Behind the open lidar slot of a serving robot, something must keep splashes off the electronics and hold two sensors that watch for stairs. Datum: the lidar's axis at the slot's floor, y rearward, z up. The lidar's base is 56 mm square. M3 screws come up through the floor at (±90, 26) and (±170, 26).

The side covers are 419 mm apart and the deck is 59.5 mm up. A computer 120 mm wide hangs from it down to z = 31.5, across the wall's line. Each 5 g sensor sits at x = ±150, z = 27.5, has two M3 screws 24 mm apart, looks square to its seat, and must meet the ground, 138.5 mm below the datum, about 780 mm ahead. Yearly need: 1,500.

The sensors set the angle. They sit 27.5 + 138.5 = 166 mm above the ground and must look down at atan(166 / 780) = 12°. If the whole wall leans forward 12°, each sensor screws flat onto its back and needs no bracket of its own.

So one bend makes the part: a foot on the slot's floor and a leaning wall, in 2 mm DC01 sheet 410 mm wide. It ends about 2 mm under the deck and 4.5 mm from each side cover, which stops splashes though not standing water.

A notch 124 mm wide, open at the top, lets the computer hang through with about 2 mm round it. The foot is cut back round the lidar. Each sensor looks through a 10 mm hole.

All screw holes are tapped M3 in the sheet, so no nuts are needed. Powder coat resists the splashes.

The part in CadQuery (millimetres):

```python
"""Slot wall. Stands on the floor of the slot, behind the lidar, and carries the drop sensors.
Drawn in its place in the robot, with z = 0 on the ground; the brief's datum lies at y = -160, z = 138.5."""

import math
import cadquery as cq

SLOT_LOW = 137
FLOOR_T = 1.5
DECK_Z = 198
LIDAR_Y = -160
LIDAR_HOLE = (62, 62)
SLOT_WALL_Y, SLOT_WALL_W, SLOT_WALL_TOP, SLOT_WALL_TOE = -120, 410, 196, -141  # it shuts the slot off from the electrics
SLOT_WALL_SCREWS = [(90, -134), (170, -134)]
SHEET = 2
COMPUTER = (120, 90, 28)
LIDAR_BASE = 56
DROP, DROP_TILT, DROP_SCREWS, DROP_EYE = (150, 166), 12, 24, 10  # x and z on the slot's wall; they look down through the slot, at the floor 750 ahead of the castors
tan = lambda a: math.tan(math.radians(a))
SIDES = (-1, 1)


def both(points):
    """Each point, and its twin on the other side."""
    return [(s * p[0], *p[1:]) for p in points for s in SIDES]


SLOT_WALL_Z = SLOT_LOW + FLOOR_T
foot = SLOT_WALL_Z + SHEET / 2
# from the middle of the sheet to its back
back_y = SHEET / 2 * math.cos(math.radians(DROP_TILT))
back_z = SHEET / 2 * math.sin(math.radians(DROP_TILT))


def middle_y(z):
    """Where the middle of the leaning sheet lies at a height."""
    return SLOT_WALL_Y - (z - foot) * tan(DROP_TILT)


def on_slot_wall(z):
    """A workplane on the back of the slot's wall, which leans forward; its z points away from the wall, its y down."""
    return cq.Workplane(
        cq.Plane(origin=(0, middle_y(z) + back_y, z + back_z), xDir=(1, 0, 0), normal=(0, back_y, back_z))
    )


top_y = middle_y(SLOT_WALL_TOP)
mitre = SHEET / 2 * tan((90 + DROP_TILT) / 2)
inner = (SLOT_WALL_Y - mitre, SLOT_WALL_Z + SHEET)
outer = (SLOT_WALL_Y + mitre, SLOT_WALL_Z)

# the folded sheet, bent at an inside radius of one thickness
wall = (
    cq.Workplane("YZ")
    .polyline([
        (SLOT_WALL_TOE, SLOT_WALL_Z),
        outer,
        (top_y + back_y, SLOT_WALL_TOP + back_z),
        (top_y - back_y, SLOT_WALL_TOP - back_z),
        inner,
        (SLOT_WALL_TOE, SLOT_WALL_Z + SHEET),
    ])
    .close()
    .extrude(SLOT_WALL_W / 2, both=True)
    .edges(cq.selectors.NearestToPointSelector((0, *outer)))
    .fillet(2 * SHEET)
    .edges(cq.selectors.NearestToPointSelector((0, *inner)))
    .fillet(SHEET)
)

lidar = (
    cq.Workplane("XY", origin=(0, LIDAR_Y, SLOT_WALL_Z))
    .placeSketch(cq.Sketch().rect(LIDAR_BASE + 8, LIDAR_HOLE[1] - 2).vertices().fillet(4))
    .extrude(SHEET)
)

# the computer hangs through here
computer = (
    on_slot_wall(DECK_Z - COMPUTER[2] - 2)
    .placeSketch(
        cq.Sketch()
        .push([(0, -COMPUTER[2])])
        .rect(COMPUTER[0] + 4, 2 * COMPUTER[2])
        .reset()
        .vertices()
        .fillet(3)
    )
    .extrude(-SHEET)
)

drop_eyes = on_slot_wall(DROP[1]).pushPoints(both([(DROP[0], 0)])).circle(DROP_EYE / 2).extrude(-SHEET)
drop_screws = (
    on_slot_wall(DROP[1])
    .pushPoints(both([(DROP[0] + s * DROP_SCREWS / 2, 0) for s in SIDES]))
    .circle(3 / 2)
    .extrude(-SHEET)
)
foot_screws = (
    cq.Workplane("XY", origin=(0, 0, SLOT_WALL_Z))
    .pushPoints(both(SLOT_WALL_SCREWS))
    .circle(3 / 2)
    .extrude(SHEET)
)

result = wall.cut(lidar).cut(computer).cut(drop_eyes).cut(drop_screws).cut(foot_screws)
```
